Each of a band saw's two wheels needs a soft running surface that grips the blade, spares the set of its teeth and keeps it on the middle of the rim.
- Wheel seat: 344 mm diameter and 23 mm wide, between flanges of 346 mm diameter.
- Running diameter at the middle: 350 mm, which sets blade speed and throat.
- Blades are 4 to 16 mm wide and 0.65 mm thick. They must not touch the flanges.
- Each strand of the blade pulls with up to 700 N and runs at up to 743 m/min.
- The tyre works in sawdust and is replaced when worn.
- Two go on each saw, and 3,000 saws are built a year: 6,000 tyres.

The blade should find the middle of the wheel by itself, so the tyre is a crowned ring: 350 mm across the middle and 1.4 mm less at its edges. Even there it stands more than 1 mm above the flanges, so a blade that wanders still runs on rubber.

Natural rubber grips the steel and gives under the teeth. A 10 mm blade presses on it with only 700 / (10 x 175) = 0.4 MPa. Compression moulding suits a plain ring, and the mould parts on the crown, where the ring is widest and the flash can be buffed off.

The 23 mm width fills the seat. The bore is moulded at 343.4 mm, so the tyre goes on with a slight stretch that holds it in place while the glue sets. The stretch is only 0.17 percent. At 12.4 m/s the rubber would lift off if it weren't glued.

The model, in OpenSCAD:

```openscad
// Tyre. A crowned ring that is stretched on between the rim's flanges.

$fn = 360;

WHEEL_R = 175;
TYRE_SEAT_R = 172;
TYRE_HALF = 11.5;
TYRE_CROWN = 0.7;
TYRE_GRIP = 0.3;  // moulded so much under its seat's radius

CROWN_R = (TYRE_HALF * TYRE_HALF + TYRE_CROWN * TYRE_CROWN) / (2 * TYRE_CROWN);
CROWN_ANGLE = asin(TYRE_HALF / CROWN_R);
CROWN_STEPS = 16;

module tyre_profile() {
    crown = [
        for (i = [0 : CROWN_STEPS])
            let (a = CROWN_ANGLE * (2 * i / CROWN_STEPS - 1))
            [WHEEL_R - CROWN_R + CROWN_R * cos(a), CROWN_R * sin(a)]
    ];
    polygon(concat(crown, [
        [TYRE_SEAT_R - TYRE_GRIP, TYRE_HALF],
        [TYRE_SEAT_R - TYRE_GRIP, -TYRE_HALF]
    ]));
}

module tyre() {
    rotate([-90, 0, 0])
        rotate_extrude()
            tyre_profile();
}

tyre();
```
